- Upper floor inside a drone's round body: it ties six arm brackets together and carries the battery.
- Datum is the body's centre, x to the right-hand arm. The brackets take M4 screws on r = 100, every 60° from +x.
- Each bracket pushes or pulls up to 380 N radially, in the deck's plane.
- The battery, 195 × 80 × 70 mm and 1.9 kg, lies along x on foam. Two 20 mm straps at x = ±54 pass under the deck and round it.
- A 22 × 11 mm power socket stands up through the deck at (0, 60). A cable passes at (24, 66) in a grommet for a 16 mm hole in 1.5 mm sheet.
- It goes in from above through a 236 mm opening, cut flat at y = −116.5.
- 120 a year; every gram shortens the flight.

The brackets' forces lie in the deck's plane. Only the battery's weight, 19 N, bends it: over the 200 mm between opposite screws, the 90 mm of sheet left beside the slots sees about 14 MPa, of the 240 MPa at which it yields. So flat sheet is enough, and laser cutting makes every opening without a tool. I use 1.52 mm 6061-T6, which also suits the grommet. If a screw's clamping slips, 380 N on a 4 mm screw is 63 MPa of bearing pressure, which the sheet takes easily. Buckling is closer: six pushes at once make 3.6 N/mm round the screw circle. A plain disc held all round there buckles at about 9.5 N/mm; if the slots halve that, 1.3 times the load is left. But half is a guess, and six screws hold less well than a full ring, so the first deck is tried in its body with all six brackets pushing 380 N at once. If it buckles, the nine slots under the battery are left out, for 22 g more.

A 212 mm disc leaves 6 mm outside the screw centres and passes the opening with room to tilt.

Four 25 × 4 mm slots hold the straps close against the pack's sides. Under the battery, nine slots of 62 × 10 mm leave 8 mm bars between them; sixteen smaller ones lighten the outer field. Together these 25 slots save about 30 g of the disc's 145 g. The power socket gets a 24 × 13 mm window, 1 mm clear all round. The edges are deburred, and those of the strap slots rounded to about 0.3 mm, so that they don't cut the straps; anodising then protects them from corrosion.

CAD program (FreeCAD, mm):

```python
"""Deck; z = 0 is its underside, 12.5 mm below the body's centre."""

import math
import FreeCAD as App
import Part
from FreeCAD import Vector

ARMS = 6
ARM_ANGLES = [360 / ARMS * k for k in range(ARMS)]
THIN = 1.52
M4_CLEAR = 4.5
DECK_D = 212
DECK_SCREW_R = 100
BATTERY = (195, 80, 70)
STRAP_X, STRAP_W, STRAP_T = 54, 20, 1.2
MAIN_PLUG_Y = 60
MAIN_PLUG = (22, 11)
WAY_D = 16
DECK_WAY = (24, 66)


def polar(radius, angle):
    return radius * math.cos(math.radians(angle)), radius * math.sin(math.radians(angle))


def slot(x, y, length, width, rotation=0):
    r = width / 2
    h = length / 2 - r
    wire = Part.Wire([
        Part.LineSegment(Vector(-h, -r, 0), Vector(h, -r, 0)).toShape(),
        Part.Arc(Vector(h, -r, 0), Vector(h + r, 0, 0), Vector(h, r, 0)).toShape(),
        Part.LineSegment(Vector(h, r, 0), Vector(-h, r, 0)).toShape(),
        Part.Arc(Vector(-h, r, 0), Vector(-h - r, 0, 0), Vector(-h, -r, 0)).toShape(),
    ])
    solid = Part.Face(wire).extrude(Vector(0, 0, THIN))
    solid.Placement = App.Placement(Vector(x, y, 0), App.Rotation(Vector(0, 0, 1), rotation))
    return solid


DECK_SCREWS = [polar(DECK_SCREW_R, a) for a in ARM_ANGLES]

deck = Part.makeCylinder(DECK_D / 2, THIN)

cuts = [slot(18 * k, 0, 62, 10, rotation=90) for k in range(-4, 5)]
for i in (-1, 1):
    for j in (-1, 1):
        cuts.append(slot(i * STRAP_X, j * (BATTERY[1] + STRAP_T + 1) / 2, STRAP_W + 5, 4))
        for x, y in ((60, 55), (54, 67), (26, 80), (22, 91)):
            cuts.append(slot(i * x, j * y, 26, 5))
for x, y in DECK_SCREWS:
    cuts.append(Part.makeCylinder(M4_CLEAR / 2, THIN, Vector(x, y, 0)))

plug_l, plug_w = MAIN_PLUG[0] + 2, MAIN_PLUG[1] + 2
plug = Part.makeBox(plug_l, plug_w, THIN, Vector(-plug_l / 2, MAIN_PLUG_Y - plug_w / 2, 0))
cuts.append(plug.makeFillet(1.5, [e for e in plug.Edges if e.BoundBox.ZLength > THIN / 2]))

cuts.append(Part.makeCylinder(WAY_D / 2, THIN, Vector(*DECK_WAY, 0)))

result = deck.cut(cuts)
Part.show(result)
```
